Job: carry a rover's robotic arm on the deck, with the motor that turns it hanging below. Heights are from the deck's top, on the arm's axis.

- Frame under the deck: four M6 screw positions at x ±40, y ±56 mm; 87 mm free between its beams; deck hole 84 mm.
- Gearhead: face at −21 mm, 50 mm pilot, four M5 on a 70 mm circle, on the x and y axes.
- Turning bearing: 95 mm outside, 15 mm high, underside at +12 mm; eight M4 on an 83 mm circle, the first at 22.5°.
- Encoder reader: 64 mm across, underside at −11 mm, two M3 on a 57 mm circle at 45°. Its 8 × 3 mm plug leaves below the deck.
- A 15 mm cable sleeve slides round the base, no nearer than 53.5 mm to the axis, its underside at +6.5 mm.
- Loads: 120 N·m tipping, 190 N down, 90 N·m about the axis.
- Outdoors, dusty. One a year.

Motor, encoder and bearing must share one axis, so I make the base as a single turned piece of 6061-T6 with all three seats.

Below the deck it is a pot, 82 mm outside and 66 mm inside. That passes the deck hole with 1 mm to spare all round and leaves 1 mm round the encoder. No turned edge centres the encoder's reader, only its two screws, so that gap is set even with feeler gauges before they are tightened. The 10 mm floor has the gearhead's pilot bore and threads, and a 9 mm side hole lets the encoder's plug out.

Above the deck, a 95 mm seat, 12 mm deep, holds the bearing and leaves its top 3 mm proud, clear of the rim. The rim's outside is 106 mm, just inside the sleeve's path.

The flange is 156 mm across and only 6 mm thick, with countersunk screws, because the sleeve slides over it. Tipping across the narrow screw spacing gives 120/0.08 = 1.5 kN, or 750 N on each of two M6 screws.

The model, in build123d:

```python
"""Arm base. z is the height above the ground, on the arm's axis; the deck's top, the brief's datum, lies at z = 591."""

import math
from build123d import *

LIP = 3
DECK_Z = 591
LEAD_HOLE = 9  # passes an encoder's 8 x 3 plug
ARM_BASE_D, ARM_MOTOR_Z, SLEW_Z = 156, 570, 603
CHEEK_LIP = 1.4
SLEWS = {"Base bearing": (35, 95, 15, 66, 45, 83, 4, 8), "Wrist bearing": (20, 70, 12, 41.5, 28, 57, 3, 6)}  # bore, outside, width, rollers, two hole circles, thread, holes
ENCODERS = {20: (57, 50, -LIP), 25: (64, 57, -CHEEK_LIP)}  # bore: reader diameter, hole circle, start of the hub
PITCH = {2.5: 0.45, 3: 0.5, 4: 0.7, 5: 0.8, 6: 1, 8: 1.25}
CLEAR = {2.5: 2.9, 3: 3.4, 4: 4.5, 5: 5.5, 6: 6.6, 8: 9}
COUNTERSINK = 2.24  # ISO 10642, in diameters of the thread
DRILL_POINT = 118
HERE = Location()
OVER = Rot(180, 0, 0)
X = Vector(1, 0, 0)


def sin(a):
    return math.sin(math.radians(a))


def cos(a):
    return math.cos(math.radians(a))


def facing(point, z, x=None):
    """A place whose z points that way."""
    return Location(Plane(origin=point, z_dir=z, x_dir=x) if x else Plane(origin=point, z_dir=z))


def circle(d, count, z=0, start=0, turn=HERE):
    return [Pos(d / 2 * cos(a), d / 2 * sin(a), z) * turn for a in (start + 360 * k / count for k in range(count))]


def corners(dx, dy, z=0, turn=HERE):
    return [Pos(sx * dx / 2, sy * dy / 2, z) * turn for sx in (-1, 1) for sy in (-1, 1)]


def lifted(spots, by, turn=HERE):
    return [spot * Pos(0, 0, by) * turn for spot in spots]


def reader_spots(bore, z=0):
    return circle(ENCODERS[bore][1], 2, z, 45)


ARM_BOLT_X, ARM_BOLT_Y = 80, 112
ARM_BOLTS = corners(ARM_BOLT_X, ARM_BOLT_Y)
ARM_MOTOR_BOLTS = circle(70, 4)


def rod(d, z0, z1, spots=(HERE,), mode=Mode.ADD):
    with Locations(*lifted(spots, (z0 + z1) / 2)):
        Cylinder(d / 2, abs(z1 - z0), mode=mode)


def turned(*section):
    """Revolves a closed section of (diameter, z) corners about z; a third figure is the corner's chamfer."""
    points = []
    for before, here, after in zip(section[-1:] + section[:-1], section, section[1:] + section[:1]):
        a, b, c = (Vector(p[0] / 2, p[1]) for p in (before, here, after))
        points += [b + (p - b).normalized() * here[2] for p in (a, c)] if len(here) > 2 else [b]
    with BuildSketch(Plane.XZ) as sketch:
        with BuildLine():
            Polyline(*points, close=True)
        make_face()
    revolve(sketch.sketch, axis=Axis.Z)


def holes(spots, d, depth):
    rod(d, 0, -depth, spots, Mode.SUBTRACT)


def blind(spots, d, depth):
    """Drilled holes that end in the drill's point."""
    holes(spots, d, depth)
    point = d / 2 / math.tan(math.radians(DRILL_POINT / 2))
    with Locations(*lifted(spots, -depth, OVER)):
        Cone(d / 2, 0, point, align=(Align.CENTER, Align.CENTER, Align.MIN), mode=Mode.SUBTRACT)


def tapped(spots, m, depth):
    """Blind threads, drilled three pitches deeper."""
    blind(spots, round(m - PITCH[m], 1), depth + 3 * PITCH[m])
    holes(spots, m, depth)


ARM_POT = 10  # floor of the base
BASE_LEAD = Rot(0, 0, 20) * facing((-41, 0, ARM_MOTOR_Z + ARM_POT + 5.5), -X)

_, seat, _, _, _, bolts, m, count = SLEWS["Base bearing"]
floor = ARM_MOTOR_Z + ARM_POT
with BuildPart() as base:  # takes the gearhead's 50 pilot and four M5 on 70
    turned((50.05, ARM_MOTOR_Z, 0.5), (82, ARM_MOTOR_Z, 0.5), (82, DECK_Z), (ARM_BASE_D, DECK_Z, 0.5), (ARM_BASE_D, DECK_Z + 6, 1), (106, DECK_Z + 6), (106, SLEW_Z + 12, 1),
           (seat, SLEW_Z + 12, 0.5), (seat, SLEW_Z), (73, SLEW_Z), (73, SLEW_Z - 3), (66, SLEW_Z - 3), (66, floor), (50.05, floor))
    with Locations(*lifted(ARM_BOLTS, DECK_Z + 6)):  # the cables slide over these heads
        CounterSinkHole(CLEAR[6] / 2, COUNTERSINK * 3, 6, 90)
    tapped(circle(bolts, count, SLEW_Z, 22.5), m, 7)
    tapped(lifted(ARM_MOTOR_BOLTS, ARM_MOTOR_Z, OVER), 5, 5.5 + 4)
    holes(reader_spots(25, floor), 3, ARM_POT)
    holes([BASE_LEAD], LEAD_HOLE, 10)

result = base.part
```
